A sealed plastic box on a farm robot holds the 48 V switchgear. The units should be wired on the bench and go into the box as one.
- The room inside is 222 × 256 mm where the plate sits. Four M4 posts, 8 mm above the floor, stand at ±100 and ±115 mm from the middle.
- Eight units weigh 1.1 kg together: main fuse, contactor, two busbars, terminal block, brake chopper, precharge relay and resistor. Each has two M4 screws through a 3 mm foot.
- Nobody can reach under the plate once it is in.
- The brake chopper may turn 60 V × 15 A into heat for 3 seconds.
- It shakes with the robot. Ten boxes a year.

A flat 2 mm sheet of 5052, 216 × 250 mm, leaves 3 mm to the walls all round.

Since nobody can reach below it, the sixteen unit screws go into clinch nuts, pressed into 5.4 mm holes. An M4 × 10 screw passes the 3 mm foot and the 2 mm sheet and stands 5 mm out below, inside the 8 mm that the posts leave. The four corner holes are 5 mm, for M4 with some play.

Aluminium rather than plastic, because it spreads heat. The chopper's burst is 60 × 15 × 3 = 2,700 J. The plate weighs about 0.29 kg and takes 260 J per degree, so it would warm by only about 10 °C if it took all of it.

The laser cuts outline and holes in one go, and the plate is then tumbled.

The part in FreeCAD (millimetres):

```python
"""Mounting plate."""

import FreeCAD as App
import Part
from FreeCAD import Vector

SIDES = (-1, 1)  # left, right
CORNERS = ((-1, -1), (1, -1), (1, 1), (-1, 1))  # side, end
ALU_T = 2
CLINCH = {4: (5.4, 7.9, 2), 6: (8.7, 11, 4)}  # self-clinching nuts: hole, body, height
BOX_Y = 250
PANEL, PANEL_SCREWS = (216, 250), [(side * 100, end * 115) for side, end in CORNERS]
GLAND_PITCH = 36

two = lambda x, y: [(-x, -y), (x, y)]
UNITS = {  # name: screws, places
    "Main fuse": (two(0, 49), [(-72, 250)]),
    "Contactor": (two(0, 33), [(-10, 262)]),
    "Busbar": (two(0, 21), [(side * 1.5 * GLAND_PITCH, 155) for side in SIDES]),
    "Terminal block": (two(11, 28), [(0, 162)]),
    "Brake chopper": (two(0, 28), [(68, 222)]),
    "Precharge relay": (two(0, 26), [(48, 296)]),
    "Precharge resistor": (two(0, 31), [(90, 298)]),
}


def unit_screws():
    """The places, on the sheet's face, of the screws that hold units to it."""
    return [(px + x, py + y) for screws, places in UNITS.values() for px, py in places for x, y in screws]


def pierce(shape, places, d, depth):
    """Holes that reach depth to both sides of each place."""
    return shape.cut([Part.makeCylinder(d / 2, 2 * depth, Vector(x, y, -depth)) for x, y in places])


def slab(length, width, height, radius):
    box = Part.makeBox(length, width, height, Vector(-length / 2, -width / 2, 0))
    return box.makeFillet(radius, [e for e in box.Edges if e.BoundBox.ZLength > height / 2])


piece = slab(*PANEL, ALU_T, 4)
piece = pierce(piece, [(x, y - BOX_Y) for x, y in unit_screws()], CLINCH[4][0], ALU_T)
piece = pierce(piece, PANEL_SCREWS, 5, ALU_T)

result = piece
Part.show(result)
```
